A walking toy needs a cover for its right foot, over a flat sole that already carries the leg. Datum: the foot's middle line, on top of the sole; y points to the heel, x to the other foot.

- The sole is 0.5 thick and 14.4 wide, from a round toe at y = -25.2 to a heel at 18.2.
- It has notches, 0.75 deep and 2.5 long, at toe, heel, and on the outer edge at y = -15 and 11.
- Between y = -12.2 and 1.7 it has no inner rim: it bends up into the leg there, and ends at x = 6.25.
- Two strips of the sole reach inward to x = 20, at y = -15.5 and 8.5. Beads under these strips stand 0.25 below the sole. The toy must stand level on them and on whatever the cover puts below.
- The leg rises from x = 0.5 inward, between y = -12 and 1.5.
- Two ankle rivets reach x = 6.65, centred at height 3.75.
- Free height 15.
- The foot at times carries the whole toy, 0.9 N.
- 30,000 a year.

The cover is a drawn shell of 0.25 mm DC01, painted black. A folded one would leave a seam round the toe, the part that everyone sees.

It is 14 mm wide and 43 long, so the sole shows 0.2 mm round it and gives the rim a seat, except beside the leg: there the inner wall bridges a gap of 13.9 mm in the sole's edge. It is 7.25 mm high, with a full round toe, heel corners of 3.5 and a top edge of 2.2 mm radius.

The leg's opening is cut after drawing. It is 13.8 mm long, 0.15 clear of the leg at each end, and runs out through the rounded inner edge. Below height 5.05 the inner wall stays whole, and passes the ankle rivets with 0.1 mm to spare. That is the tightest spot.

Four tabs at toe, heel and outer side go through the notches and fold under the sole. They are one sheet thick, 0.25 mm, so they stand level with the beads and serve as the foot's outer supports.

CAD program (build123d, mm):

```python
"""Right foot."""

from math import asin, cos, degrees, hypot, pi, radians, sin
from build123d import *

TIN = 0.25
STEEL = 0.5  # the sole
TAB_W = 2.2
TAB_L = 1.6
TAB_R = 0.15
FOOT_X, FOOT_W, FOOT_H, TOE_Y, HEEL_Y = 14, 14, 8, -25, 18
HEEL_R = 3.5
FOOT_EDGE = 2.2
FOOT_TAB_YS = (-15, 11)
COVER_X = 13.5
COVER_D = 13.5
COVER_PLAY = 0.15
HIP_RISE = 20
STAY_PITCH = 8
THROW = 2
LINK_OFFSET = 1.5
CRANK_Y = -2.7
SOLE_TOP = TIN + STEEL
LEG_SWING = degrees(asin(THROW / hypot(HIP_RISE, LINK_OFFSET)))
LINK_Y = CRANK_Y + LINK_OFFSET * cos(radians(LEG_SWING))  # the rear ankle rivet; the other sits STAY_PITCH in front of it
COVER_Y = LINK_Y - STAY_PITCH / 2


def polar(radius, angle, centre=(0, 0)):
    return centre[0] + radius * cos(radians(angle)), centre[1] + radius * sin(radians(angle))


def walk(start, heading, t, moves):
    """The middle line of a strip t thick. A move is a length, or (degrees to the left, inner radius). Gives (point, heading) at the start, and after each half move."""
    point, stations = start, [(start, heading)]
    for move in moves:
        for _ in range(2):
            if isinstance(move, tuple):
                side, radius = (90 if move[0] > 0 else -90), move[1] + t / 2
                centre = polar(radius, heading + side, point)
                heading += move[0] / 2
                point = polar(radius, heading - side, centre)
            else:
                point = polar(move / 2, heading, point)
            stations.append((point, heading))
    return stations


def strip(start, heading, t, moves):
    """The section of a bent strip."""
    stations = walk(start, heading, t, moves)
    left, right = ([polar(t / 2, way + side, point) for point, way in stations] for side in (90, -90))
    with BuildSketch() as section:
        with BuildLine():
            for face in (left, right):
                for i, move in enumerate(moves):
                    if isinstance(move, tuple):
                        ThreePointArc(*face[2 * i:2 * i + 3])
                    else:
                        Line(face[2 * i], face[2 * i + 2])
            Line(left[0], right[0])
            Line(left[-1], right[-1])
        make_face()
    return section.sketch


def bend_plane(at, along, toward):
    """The plane of a strip that starts at `at`, runs `along` and has `toward` on its left."""
    return Plane(origin=at, x_dir=along, z_dir=Vector(along).cross(Vector(toward)))


def tab_blank(through, length=TAB_L, t=TIN, radius=TAB_R):
    """The length of a tab before it is folded."""
    return through - radius + pi / 2 * (radius + t / 2) + length


def tab(at, along, toward, through, folded, width=TAB_W, length=TAB_L, t=TIN, radius=TAB_R, wall_radius=None):
    """A tab that passes `through` so far and is folded flat behind. On a round wall it follows the wall's curve."""
    plane = bend_plane(at, along, toward)
    moves = [through - radius, (90, radius), length] if folded else [tab_blank(through, length, t, radius)]
    with BuildPart() as lug:
        if wall_radius:
            axis, spread = Axis(Vector(at) + Vector(toward) * wall_radius, along), degrees(width / wall_radius)
            revolve((plane * strip((0, 0), 0, t, moves)).rotate(axis, -spread / 2), axis, spread)
        else:
            extrude(plane * strip((0, 0), 0, t, moves), width / 2, both=True)
    return lug.part


def round_tab(centre, radius, angle, through, folded, length=TAB_L):
    """A tab under the rim of a round wall, folded inward."""
    return tab((*polar(radius - TIN / 2, angle, centre), 0), (0, 0, -1), (*polar(-1, angle), 0), through, folded, length=length, wall_radius=radius - TIN / 2)


def foot_outline(inset):
    """Origin: the middle line of the foot, under the middle of the torso in mid stride."""
    half = FOOT_W / 2 - inset
    with BuildSketch() as outline:
        with BuildLine():
            toe = CenterArc((0, TOE_Y + FOOT_W / 2), half, 180, 180)
            FilletPolyline(toe @ 1, (half, HEEL_Y - inset), (-half, HEEL_Y - inset), toe @ 0, radius=HEEL_R - inset)
        make_face()
    return outline.sketch


def foot_form(inset, reach=0.0):
    with BuildPart() as form:
        extrude(Plane.XY.offset(-reach) * foot_outline(inset), reach + FOOT_H - SOLE_TOP - inset, dir=(0, 0, 1))
        fillet(form.edges().group_by(Axis.Z)[-1], FOOT_EDGE - inset)
    return form.part


LEG_OPENING = (COVER_X - FOOT_X + COVER_PLAY, COVER_Y - COVER_D / 2 - COVER_PLAY, COVER_Y + COVER_D / 2 + COVER_PLAY, FOOT_H - SOLE_TOP - FOOT_EDGE)


def make_left_foot(folded=True):
    x, y0, y1, z = LEG_OPENING
    with BuildPart() as foot:
        add(foot_form(0))
        add(foot_form(TIN, 1), mode=Mode.SUBTRACT)
        with Locations((x, y0, z)):
            Box(FOOT_W, y1 - y0, FOOT_H, align=(Align.MAX, Align.MIN, Align.MIN), mode=Mode.SUBTRACT)
        for y in FOOT_TAB_YS:
            add(tab(((FOOT_W - TIN) / 2, y, 0), (0, 0, -1), (-1, 0, 0), STEEL, folded))
        add(tab((0, HEEL_Y - TIN / 2, 0), (0, 0, -1), (0, -1, 0), STEEL, folded))
        add(round_tab((0, TOE_Y + FOOT_W / 2), FOOT_W / 2, -90, STEEL, folded), clean=False)
    return foot.part


folded = True

with BuildPart() as foot:
    add(mirror(make_left_foot(folded), Plane.YZ, mode=Mode.PRIVATE), clean=False)

result = foot.part
```
